Steel pipe is turned by four iron wheels, which need a covering that grips without bruising the pipe. You design the covering.

Wheel rim: 176 mm in diameter, 68 wide, with 3 mm chamfers at both edges. Running diameter: 200. A wheel carries up to 4.2 kN of pipe, often with a film of oil.

A steel chain also lies round the wheel under a pull of 1,500 N. Its rollers are 25 across and 15 wide at a pitch of 40. Its side plates are 18 high. The chain is 35 wide overall and runs 2 mm off the wheel's middle. Only its rollers may touch the covering.

The surface speed stays below 1.2 m/min. We need 240 a year, and the covering must not creep round the rim.

Oil rules out natural rubber, so I take NBR, pressed and vulcanised onto the rim. The bond stops it creeping, which a stretched-on ring would do under drive.

The two diameters leave 12 mm of rubber. Its hardness follows from the chain. Between two rollers on a 200 mm wheel, the plates stand off by √(112.5² - 20²) - 9 - 100 = 1.7 mm. The rollers must sink in less than that. At 90 Shore A I expect 1.3, which leaves only 0.4, so this is to be tested on the first wheels.

The tread is 56 wide. The chain reaches 19.5 from the wheel's middle and the tread 28. On each side 6 mm of iron stays bare. After the chamfer that is a 3 mm cylindrical land on which the mould can close.

The outer edges are rounded to 4 mm, so that a pipe laid on askew does not tear them.

The part in FreeCAD (millimetres):

```python
"""Tread. Of 90 Shore A: at 1,500 N a chain roller sinks 1.3 into it, and the chain's plates stand 1.7 off."""

import FreeCAD as App
import Part
from FreeCAD import Vector

WHEEL_D = 200
HUB_D = 176
WHEEL_W = 68
TREAD_W = 56

base = Vector(0, 0, (WHEEL_W - TREAD_W) / 2)
tread = Part.makeCylinder(WHEEL_D / 2, TREAD_W, base).cut(Part.makeCylinder(HUB_D / 2, TREAD_W, base))
rims = [e for e in tread.Edges if isinstance(e.Curve, Part.Circle) and abs(e.Curve.Radius - WHEEL_D / 2) < 1e-6]
tread = tread.makeFillet(4, rims)

result = tread
Part.show(result)
```
